Labs pick out this pipette by a blue patch on top of its finger hook. Please design the patch: 100,000 a year, pressed on by hand.

Measure x from the plunger axis, negative outwards along the hook, and z from the underside of the catch ledge. The crown stands at z 3.3 at x -12, 4.0 at -18, 4.4 at -24, 2.5 at -31 and -1.9 at -36. It is 11 mm wide at the outer end and 17 mm at the inner. A pocket lies open in it from x -14.3 to -31, narrowing from 12.7 to 8.5 mm; cover it.

The ledge is 1.8 mm thick. Its slot, centred at x -21, measures 3.2 mm along x and 3.4 mm across, with 4.8 mm of width free below. The 22 mm button dips to z 4.6 when pressed. Expect only finger pressure and ethanol wipes.

A thin shell that follows the crown is enough, since nothing loads it. It is 1.8 mm thick, measured vertically, with its upper edges rounded to 0.9 mm, except along the inner arc, which is cut afterwards and stays square. PP moulds in the range's blue, stands ethanol and bends well in a snap.

Two legs, 3 mm wide and 1 mm thick, pass through the slot. Each carries a 0.5 mm barb and bends 0.4 mm on the way in. Over 4.3 mm of leg that is 1.5 x 1 x 0.4/4.3² = 3% strain, which PP takes. The barbs sit 0.15 mm below the ledge, so they can spring out fully.

An 8.6 mm wide lug at x -28 drops into the pocket and keeps the patch straight. The inner edge is an arc of 13.8 mm radius about the plunger, 2.8 mm clear of the pressed button. Two slides in the mould free the barbs.

The part in build123d (millimetres):

```python
"""Hook insert. X is measured from the plunger axis; Z = 0 lies 129.4 mm below the underside of the catch ledge."""

from math import cos, radians, sin, tan
from build123d import *

DRAFT = 0.5  # degrees
SLOPE = tan(radians(DRAFT))
SNAP_PLAY = 0.15
HANDLE_H = 135
HANDLE_HALF = 12.8
RIM_H = 131.2
RIM_TILT = 7
HOOK_ROOT, HOOK_BEND = -9, -18
HOOK_TOP = [(-24, 133.8), (-31, 131.9), (-36, 127.5), (-39.6, 121.4)]
HOOK_UNDER = [(-38.5, 120.6), (-33, 125.8), (-26, 128.6), (-18, 126), (HOOK_ROOT, 117)]
INSERT_PLAN, INSERT_CORNER, INSERT_T, INSERT_R = [(-35, 5.4), (-11.5, 8.3)], 3, 1.8, 13.8
POCKET_PLAN = [(-31, 4.3), (-12, 6.7)]
CLIP_X, CLIP_W, CLIP_Y, CLIP_T, CLIP_LEDGE, LUG_X = -21, 3, 1.6, 1, 129.4, -28
CAL_TOP = 127.5


def polar(r, angle):
    return r * cos(radians(angle)), r * sin(radians(angle))


def revolved(*points):
    """A round body about Z from its (radius, height) corners."""
    with BuildPart() as body:
        with BuildSketch(Plane.XZ):
            Polygon(*points, align=None)
        revolve(axis=Axis.Z)
    return body.part


def drafted(outline, wide, narrow, draft=DRAFT):
    """An outline that is symmetric about X, drawn from height wide to height narrow."""
    with BuildPart() as body:
        with BuildSketch(Plane((0, 0, wide), (1, 0, 0), (0, 0, narrow - wide))):
            add(outline)
        extrude(amount=abs(narrow - wide), taper=draft)
    return body.part


def pin(d, wide, narrow, x=0):
    """A drafted peg or cored hole, d across at height wide."""
    return Pos(x, 0) * revolved((0, wide), (d / 2, wide), (d / 2 - SLOPE * abs(narrow - wide), narrow), (0, narrow))


def plan(half, corner=0, end=-1, inset=0):
    """An outline from its +Y half, left to right, with the two corners of one end rounded."""
    with BuildSketch() as outline:
        Polygon(*[(x, -y) for x, y in half], *half[::-1], align=None)
        if inset:
            offset(amount=-inset, kind=Kind.INTERSECTION)
        if corner:
            fillet(outline.vertices().group_by(Axis.X)[end], corner - inset)
    return outline.sketch


def patch(x0, x1, y0, y1):
    """A rectangle and its mirror image across X."""
    with BuildSketch() as outline:
        with Locations(*[((x0 + x1) / 2, side * (y0 + y1) / 2) for side in (1, -1)]):
            Rectangle(x1 - x0, y1 - y0)
    return outline.sketch


def rim(x):
    return x, RIM_H - x * tan(radians(RIM_TILT))


def hook_crown():
    with BuildLine() as crown:
        Spline(rim(HOOK_BEND), *HOOK_TOP, tangents=[polar(1, 180 - RIM_TILT), polar(1, 243)])
    return crown.line


def hook_side(lift=0):
    """The finger hook's side view, drawn right across the handle."""
    with BuildPart() as body:
        with BuildSketch(Plane.XZ):
            with BuildLine():
                Polyline(HOOK_UNDER[-1], rim(HOOK_ROOT), rim(HOOK_BEND))
                add(hook_crown())
                SagittaArc(HOOK_TOP[-1], HOOK_UNDER[0], -0.4)
                Spline(*HOOK_UNDER)
            make_face()
        extrude(amount=HANDLE_HALF, both=True)
    return Pos(0, 0, lift) * body.part


def snap_leg(thickness, length, nose=1.3):
    """A leg and its barb, drawn from the edge that it catches"""
    with BuildSketch() as leg:
        Polygon((0, length), (-thickness, length), (-thickness, 0.3 - nose), (-0.1, -nose), (0.5, -0.35), (0.5, -SNAP_PLAY), (0, -SNAP_PLAY), align=None)
    return leg.sketch


leg = snap_leg(CLIP_T, HANDLE_H - 0.5 - CLIP_LEDGE)
with BuildPart() as insert:
    add(hook_side(INSERT_T))
    add(hook_side(), mode=Mode.SUBTRACT)
    add(drafted(plan(INSERT_PLAN, INSERT_CORNER, 0), RIM_H - 5, HANDLE_H + 1), mode=Mode.INTERSECT)
    crown = [edge for face in insert.faces() if face.normal_at().Z > 0.5 for edge in face.edges()]
    fillet([edge for edge in crown if crown.count(edge) == 1], 0.9)
    add(pin(2 * INSERT_R, HANDLE_H + 1, CAL_TOP), mode=Mode.SUBTRACT)
    # A clip of two barbed legs, and a lug that lines the insert up in the pocket
    with BuildSketch(Plane.YZ.offset(CLIP_X)):
        with Locations((CLIP_Y, CLIP_LEDGE)):
            add(leg)
        mirror(about=Plane.YZ)
    extrude(amount=CLIP_W / 2, both=True)
    add(drafted(patch(LUG_X - 0.5, LUG_X + 0.5, 0, POCKET_PLAN[0][1]), RIM_H + 2.8, RIM_H + 0.3))

result = insert.part
```
